Eight sliding vanes drive a grab's rotator, and this piece carries them and turns the shaft. Yearly need: 120.

- Shaft: an octagon 85.94 mm across flats, its corners turned to 90.5 mm diameter. The rotor must be free to float along it.
- Side covers: flat iron faces 40 mm apart. Total end play is to be 0.035 mm.
- Track: radius 78.5 mm at its closest and 90 mm at its widest.
- Vanes: 7.95 mm thick and 20.5 mm high, evenly spaced. At 210 bar each can take about 10 kN sideways when fully out.
- Three springs of 5.5 mm diameter push each vane outward from the rotor. Their inner ends need a seat about 57 mm from the axis.
- Oil under pressure must reach the space beneath every vane. It arrives through four 6 mm holes in the upper cover, centred 55 mm from the axis.
- Torque is 1,100 Nm in both directions, with frequent reversals.

The thin place is the web between a vane slot and the octagon, so the layout starts there. The octagon's flats face the slots. Each slot ends in a reamed 12 mm hole centred 62 mm from the axis, which leaves 62 − 6 − 43 = 13 mm of web without a sharp corner. The round floor also cradles the springs.

The outside radius is 78 mm, 0.5 mm clear of the track. A vane at full reach keeps 8.5 mm in its 8 mm slot. Fully in, its middle stops 2 mm above the hole's round floor, and the square corners of its foot only 0.5 mm.

A recess 118 mm across and 2 mm deep in each face joins the holes, so oil reaches every vane. Rounded octagon corners ease the stress there.

Tempered 42CrMo4 is chosen for the reversing load, and fatigue in the web still needs a test. The blank is turned from tube, and its faces are ground to 39.965 mm.

CAD program (build123d, mm):

```python
"""Rotor."""

from math import cos, dist, radians, sin
from build123d import *

def polar(r, angle):
    return r * cos(radians(angle)), r * sin(radians(angle))


def ring_of(r, count, first=0):
    return [polar(r, first + 360 * k / count) for k in range(count)]


STATOR_Z = 102
HEAD_Z = 142
STEM_AF = 86
STATOR_T = HEAD_Z - STATOR_Z
ROTOR_R = 78
VANES, VANE_PHASE, SLOT_W, END_PLAY = 8, 37.5, 8, 0.035
KEYHOLE_R, KEYHOLE_D = 62, 12          # each slot ends in a reamed hole, which leaves the web without a notch and cradles the springs
HUB_RECESS, HUB_CORNER = (118, 2), 8.5   # the recesses join the slots' keyholes
VANE_W = STATOR_T - END_PLAY
UP = (Align.CENTER, Align.CENTER, Align.MIN)


def outline(corners):
    """A plate's outline through corners (x, y, radius)."""
    with BuildSketch() as plan:
        Polygon(*[c[:2] for c in corners], align=None)
        for x, y, r in corners:
            if r:
                fillet(plan.vertices().sort_by_distance((x, y, 0))[0], r)
    return plan.sketch


def chamfered(corners):
    """The points of a profile (r, z); a third number is the chamfer at that corner, a fourth the radius of its fillet."""
    points = []
    for before, here, after in zip(corners[-1:] + corners, corners, corners[1:] + corners[:1]):
        if len(here) != 3:
            points.append(here[:2])
            continue
        for other in (before, after):
            share = here[2] / dist(here[:2], other[:2])
            points.append((here[0] + share * (other[0] - here[0]), here[1] + share * (other[1] - here[1])))
    return points


def section(corners):
    """Half the section of a round piece, to revolve about z."""
    radii = {c[:2]: c[3] for c in corners if len(c) == 4}
    return Plane.XZ * outline([(*point, radii.get(point, 0)) for point in chamfered(corners)])


def holes(places, d, length, z=0):
    """Holes along +z from the height z."""
    with Locations(*[(x, y, z) for x, y in places]):
        Cylinder(d / 2, length, align=UP, mode=Mode.SUBTRACT)


VANE_ANGLES = [VANE_PHASE + 360 * k / VANES for k in range(VANES)]
KEYHOLES = ring_of(KEYHOLE_R, VANES, VANE_PHASE)
ROTOR_BORE = STEM_AF - 6
ROTOR_PROFILE = [(ROTOR_BORE / 2, HUB_RECESS[1]), (HUB_RECESS[0] / 2, HUB_RECESS[1]), (HUB_RECESS[0] / 2, 0, 0.2), (ROTOR_R, 0, 0.5), (ROTOR_R, VANE_W, 0.5),
                 (HUB_RECESS[0] / 2, VANE_W, 0.2), (HUB_RECESS[0] / 2, VANE_W - HUB_RECESS[1]), (ROTOR_BORE / 2, VANE_W - HUB_RECESS[1])]


def octagon(flat, corner=0):
    """Its flats face the vanes."""
    return outline([(*polar(flat / cos(radians(180 / VANES)), angle + 180 / VANES), corner) for angle in VANE_ANGLES])


with BuildPart() as rotor:
    revolve(section(ROTOR_PROFILE), Axis.Z)
    extrude(octagon(STEM_AF / 2, HUB_CORNER), VANE_W, dir=(0, 0, 1), mode=Mode.SUBTRACT)
    holes(KEYHOLES, KEYHOLE_D, VANE_W)
    with PolarLocations(KEYHOLE_R, VANES, VANE_PHASE):
        Box(ROTOR_R, SLOT_W, VANE_W, align=(Align.MIN, Align.CENTER, Align.MIN), mode=Mode.SUBTRACT)

result = rotor.part
```
